We need a support for the resting lower run of a steel cable chain between the two beams of a floor track. Two of these pieces face each other across the chain's centreline, and each carries one side.

Take the centreline at mid-length as datum. Three cross ties, 80 mm wide, lie at 0 and ±1,650 mm along the track. Each has an M5 thread 114 mm out. The middle tie also has M6 threads 60 mm out, at ±20 mm along, for the chain's fixed end. The run is 213 mm wide and 100 mm high and weighs 20 kg/m with its cables. It must not wander off sideways.

Track sections repeat every 3,945.8 mm, and the supports follow each other without overlapping. Indoors, with grinding dust. 150 a year.

The piece has to bridge 1,650 mm between ties with 10 kg/m on it. A flat strip of 3 mm sheet would sag by some 150 mm. One fold cures that: a 70 mm wall along the outer edge brings the sag there to about 0.2 mm, and the same wall keeps the chain in place. The chain is stiff across and bears on its sides, some 22 mm inside the wall. This load and the angle's own weight also twist the angle, by about half a degree midway between ties. That lowers its free inner edge by some 1.2 mm more, but the floor under the chain's sides by only 0.2 mm.

So it is an angle of 3 mm mild steel, laser-cut and bent once. The floor runs from 1 to 130 mm off the centreline, which leaves 2 mm between facing pieces and about 20 mm beside the chain. At 3,944 mm long it leaves a gap of nearly 2 mm to the next section.

Three 5.5 mm holes take the tie screws. Two 6.6 mm holes let the screws of the chain's end pass into the middle tie. Every piece has these, so one drawing serves all sections. Edges are broken for the hands that lay cables, and the sheet is painted.

The model, in FreeCAD:

```python
"""Chain tray."""

import math
import FreeCAD as App
import Part
from FreeCAD import Vector

CLEAR = {3: 3.4, 4: 4.5, 5: 5.5, 6: 6.6, 8: 9, 10: 11, 12: 13.5, 16: 17.5, 20: 22}
RACK_MODULE, RACK_TEETH = 4, 157  # of one length of rack, which ends in the middle of a gap; a mating piece sets the pitch across each joint
PAD_L = RACK_TEETH * math.pi * RACK_MODULE
SECTION = 2 * PAD_L
TIE_PITCH = 1650
BEAM_L = math.floor(SECTION)
TRAY_W = 260
TRAY_H = 70
TRAY_T = 3
TRAY_L = BEAM_L - 1
TRAY_SCREW_Y = 114
TRACK_CHAIN_WIDTH = 200


def clear(m, depth, at):
    """Clearance holes for screws of size m, up through a sheet that lies on z = 0."""
    return [Part.makeCylinder(CLEAR[m] / 2, depth + 2, Vector(x, y, -1)) for x, y in at]


def bend_radius(t):
    return t if t < 6 else 1.5 * t


def folded(width_0, width_1, height, t, x0, x1):
    """A sheet with one upward bend, from x0 to x1; the sizes are those of its outer faces."""
    inner = bend_radius(t)
    outer = inner + t
    yc, zc = width_1 - outer, outer  # centre of the bend

    def point(y, z):
        return Vector(x0, y, z)

    def on_bend(radius):
        return point(yc + radius * math.sqrt(0.5), zc - radius * math.sqrt(0.5))

    edges = [
        Part.LineSegment(point(width_0, 0), point(yc, 0)).toShape(),
        Part.Arc(point(yc, 0), on_bend(outer), point(width_1, zc)).toShape(),
        Part.LineSegment(point(width_1, zc), point(width_1, height)).toShape(),
        Part.LineSegment(point(width_1, height), point(width_1 - t, height)).toShape(),
        Part.LineSegment(point(width_1 - t, height), point(width_1 - t, zc)).toShape(),
        Part.Arc(point(width_1 - t, zc), on_bend(inner), point(yc, t)).toShape(),
        Part.LineSegment(point(yc, t), point(width_0, t)).toShape(),
        Part.LineSegment(point(width_0, t), point(width_0, 0)).toShape(),
    ]
    return Part.Face(Part.Wire(edges)).extrude(Vector(x1 - x0, 0, 0))


def chain_foot_holes(chain_width):
    return [(x, s * 0.3 * chain_width) for s in (1, -1) for x in (-20, 20)]


TRAY_HOLES = [(k * TIE_PITCH, TRAY_SCREW_Y) for k in (-1, 0, 1)]


def make_chain_tray():
    w = TRAY_W / 2
    # one half; two face each other
    tray = folded(1, w, TRAY_H, TRAY_T, -TRAY_L / 2, TRAY_L / 2)
    holes = clear(5, TRAY_T, TRAY_HOLES)
    holes += clear(6, TRAY_T, chain_foot_holes(TRACK_CHAIN_WIDTH)[:2])
    return tray.cut(holes)


result = make_chain_tray()
Part.show(result)
```
